- Takes a bench pin and so fixes a 20 kg fixture sideways each time it is hoisted into place.
- Datum: the pin's axis, where it leaves the top of the fixture's aluminium base.
- The 8 mm pin stands 12 mm above the base.
- Two 5 mm dowels stand 7 mm out of the base, 29 mm either side of the pin.
- Two M5 x 30 pan screws, 20 mm either side of the pin, pass 9 mm of base into threads below and need at least 6 mm of thread.
- Room: 15 mm outwards to the base's edge, 22 mm inwards to the box wall.
- Load: the fixture may hang on one pin while it is lowered, 200 N.
- Splashed water and frequent changeovers.
- 80 a year.

The pin hole sees steel at every changeover, so the block is stainless, which also stands the splashes. It is milled from bar to 20 x 70 x 14 and reamed to 8 H7.

At 14 mm high it covers all 12 mm of the pin, and the screws still reach 30 − 14 − 9 = 7 mm into their threads. With the whole 200 N on one pin the bearing pressure is only 200 / (8 x 12) = 2 MPa, so accuracy sets the size, not strength.

The dowel holes are blind, 8 mm deep for 7 mm of dowel. Their pilot runs 2.5 mm deeper to give the reamer room, and 3.5 mm of steel stays above. The screws pass 5.5 mm holes, so the dowels alone decide the position.

The part in CadQuery (millimetres):

```python
"""Locating block."""

import cadquery as cq

CLEAR = {4: 4.5, 5: 5.5, 6: 6.6, 8: 9, 10: 11}  # clearance holes
RUN_OUT = 2.5  # pilot drilled beyond the reamed depth
BLOCK_W = 20
BLOCK_L = 70
BLOCK_H = 14
BLOCK_SCREW_Y = 20
LOCATOR_D = 8  # H7; the bench has an ISO 2338 pin for one block and a diamond pin for the other
DOWEL_D = 5
DOWEL_Y = 29
DOWEL_DEPTH = 8
REAM_STOCK = 0.2

dowels = [(0, -DOWEL_Y), (0, DOWEL_Y)]

result = (
    cq.Workplane("XY")
    .box(BLOCK_W, BLOCK_L, BLOCK_H, centered=(True, True, False))
    .faces(">Z")
    .workplane(origin=(0, 0, 0))
    .hole(LOCATOR_D)
    .pushPoints([(0, -BLOCK_SCREW_Y), (0, BLOCK_SCREW_Y)])
    .hole(CLEAR[5])
    .faces("<Z")
    .workplane(origin=(0, 0, 0))
    .pushPoints(dowels)
    .hole(DOWEL_D, DOWEL_DEPTH)
    .pushPoints(dowels)
    .hole(DOWEL_D - REAM_STOCK, DOWEL_DEPTH + RUN_OUT)
)
```
